Here the sample passes from a moving needle into a fixed tube. The joint must seal at 7 bar thousands of times and hold back almost no liquid.

- From above comes a needle with a flat 1 mm tip, pressed down with 12 N. It may arrive up to 1 mm off the axis and is then drawn to the middle.
- From below comes a 1.59 mm tube in a one-piece 10-32 fitting with a 40° cone.
- The port stands in an 8.4 mm hole in a 1.2 mm sheet, with a 1.5 mm washer and a 4 mm M8x1 nut underneath.
- Another port's rim begins 7.5 mm from the axis.
- A sprung foot lands on top with up to 5 N.

The liquids are acids, hydroxide and water. Yearly need: 1,000.

Both seals are cones, and both need a smooth surface. Moulding over polished core pins gives that on every part, so the port is moulded in PPSU, which bears the acids and hydroxide. The threads and the fine passage are cut afterwards on a lathe.

The upper cone has an included angle of 40° and opens to 3.9 mm. It catches a 1 mm tip up to 1.4 mm off its axis and guides it in. The tip's edge seals where the cone is 1 mm wide. At 7 bar the liquid pushes back with only 0.55 N against the needle's 12 N.

Below the seat a 0.6 mm passage, 1.7 mm long, leads to the tube's end. It holds about 0.5 µL. The short cones at its two ends add 0.3 µL each, so about 1.1 µL lies between the needle's tip and the tube. The lower side has the standard 10-32 thread and a 40° cone for the fitting.

Outside, an M8x1 stem 15 mm long takes washer and nut. A head 12 mm across and 2 mm high bears on the sheet and keeps 1.5 mm from the other port.

CAD program (FreeCAD, mm):

```python
"""Injection port, about its own axis; the sheet's upper face, on which the head bears, lies at z = 121."""

import math
import FreeCAD as App
import Part
from FreeCAD import Vector

PORT_Z = 121
PORT_LIP = 2
INJECT_D = 8
INJECT_BOTTOM = 106
SEAT_D, SEAT_Z, CONE, DRILL_POINT = 0.6, 118.5, 40, 0.6  # the needle's seat; both cones of the port have that angle
TEN_32, INJECT_TAP, FERRULE_D, TUBE_PILOT = (4.83, 0.794), (4.05, 6.7, 5.4), 3.2, (1.65, 116.5)  # a 10-32 coned port: tap drill, its depth and the thread's
CONE_SLOPE = math.tan(math.radians(CONE / 2))
FERRULE_Z = INJECT_BOTTOM + INJECT_TAP[1] + (INJECT_TAP[0] - FERRULE_D) / 2 * DRILL_POINT


def turned(points):
    outline = Part.makePolygon([Vector(x, 0, z) for x, z in points + points[:1]])
    return Part.Face(outline).revolve(Vector(0, 0, 0), Vector(0, 0, 1), 360)


r, top, seat, (pilot, floor), (drill, drilled, depth) = INJECT_D / 2, PORT_Z + PORT_LIP, SEAT_D / 2, TUBE_PILOT, INJECT_TAP
part = turned([(drill / 2, INJECT_BOTTOM), (r - 0.6, INJECT_BOTTOM), (r, INJECT_BOTTOM + 0.6), (r, PORT_Z), (r + 2, PORT_Z), (r + 2, top), (seat + (top - SEAT_Z) * CONE_SLOPE, top), (seat, SEAT_Z),
               (seat, floor + (pilot / 2 - seat) * DRILL_POINT), (pilot / 2, floor), (pilot / 2, FERRULE_Z + (FERRULE_D - pilot) / 2 / CONE_SLOPE), (FERRULE_D / 2, FERRULE_Z), (drill / 2, INJECT_BOTTOM + drilled)])
part = part.cut(Part.makeCylinder(TEN_32[0] / 2, depth, Vector(0, 0, INJECT_BOTTOM)))

result = part
Part.show(result)
```
